Deck of a toy's body. It ties the side walls together and carries the motor block. Datum: plate centre, x across, y to the rear.

- Walls: inner faces at x ±28.75, 3 thick, slots 15.35 by 3.35 centred at y ±23. A stretched band, 1.5 square, runs outside each wall and must hold it on.
- At deck height, moving parts start at x ±47.
- The motor block slides on from the rear on two upright plates, at x 19.4 to 22.4 on each side. Their slots bottom at y 20. A sprung barb on each rises 1.2 into the deck from below, between y 9.3 and 14.75, and must lock there.
- Foam strips, 9 by 40, go on both faces, centred at x ±21.5, y −11.5.
- A motor in its cradle (18.8 wide over its lugs, y ±11.2) and a battery box (32 wide, y 12.75 to 30.75) pass down through the deck.
- Front edge no further than y −36.
- Push when fitting: about 40 N. 20,000 a year.

The walls' slots suit 3 mm sheet, and all the features are cut-outs, so this is laser-cut birch plywood.

Four tabs, 15 wide, reach 5 mm beyond the walls. A 1.5 mm notch in the side edge of each takes the band. The plate is 64 long, which covers the tabs and the foam strips.

A notch 33 wide runs from y −12 out through the rear edge. It clears the motor's cradle by 0.8 in front and the battery box by 0.5 on each side, and being open it lets the block slide in.

The uprights need a stop and a catch. The rear is cut back to y 20 over a width of 45.7, so the uprights stop on that step with 0.45 beside them. A gap from y 9 to 15 receives the barbs. Between gap and step stands a tooth 5 mm long on each side: its rear face takes the push and its front face holds the barb. The strips end at y 8.5, just before the gap.

The model, in CadQuery:

```python
"""Top plate."""

import cadquery as cq

PLY = 3
BODY_W = 57.5                       # between the sides
TAB_W, TAB_OUT = 15, 5
TOP_L = 64
TOP_TAB_Y = 23
BAND = 1.5                          # square section of a rubber band, and the notch that it lies in
NOTCH_W, NOTCH_Y, NOTCH_R = 33, -12, 3      # way for motor, leads and battery box through the top plate
LAP_Y, LAP_PLAY = 20, 0.9           # where the motor supports stop on the top plate
TOOTH_L, GAP_L = 5, 6               # the tooth of the top plate that a support's catch hooks, and the gap before it
RING_L = 10
GEARBOX_W = 18.8
SUPPORT_X = GEARBOX_W / 2 + RING_L
STEP_W = 2 * (SUPPORT_X + PLY) + LAP_PLAY
TOOTH_Y = LAP_Y - TOOTH_L


def tabbed_outline(length, tab_y):
    """A cross plate with four tabs; a band lies in the notch of each and holds the body side on."""
    return (
        cq.Sketch()
        .rect(BODY_W, length)
        .push([(0, -tab_y), (0, tab_y)])
        .rect(BODY_W + 2 * (PLY + TAB_OUT), TAB_W)
        .reset()
        .rarray(BODY_W + 2 * PLY + BAND, 2 * tab_y + TAB_W - BAND, 2, 2)
        .rect(BAND, BAND, mode="s")
        .reset()
        .clean()
    )


plate = cq.Workplane("XY").placeSketch(tabbed_outline(TOP_L, TOP_TAB_Y)).extrude(PLY)

notch = (
    cq.Workplane("XY", origin=(0, NOTCH_Y, 0))
    .box(NOTCH_W, TOP_L, PLY, centered=(True, False, False))
    .edges("|Z")
    .fillet(NOTCH_R)
)
# the backs of the motor supports stop in this step
step = cq.Workplane("XY", origin=(0, LAP_Y, 0)).box(
    STEP_W, TOP_L, PLY, centered=(True, False, False)
)
# and their barbs spring up into this gap
gap = cq.Workplane("XY", origin=(0, TOOTH_Y - GAP_L, 0)).box(
    STEP_W, GAP_L, PLY, centered=(True, False, False)
)

result = plate.cut(notch).cut(step).cut(gap)
```
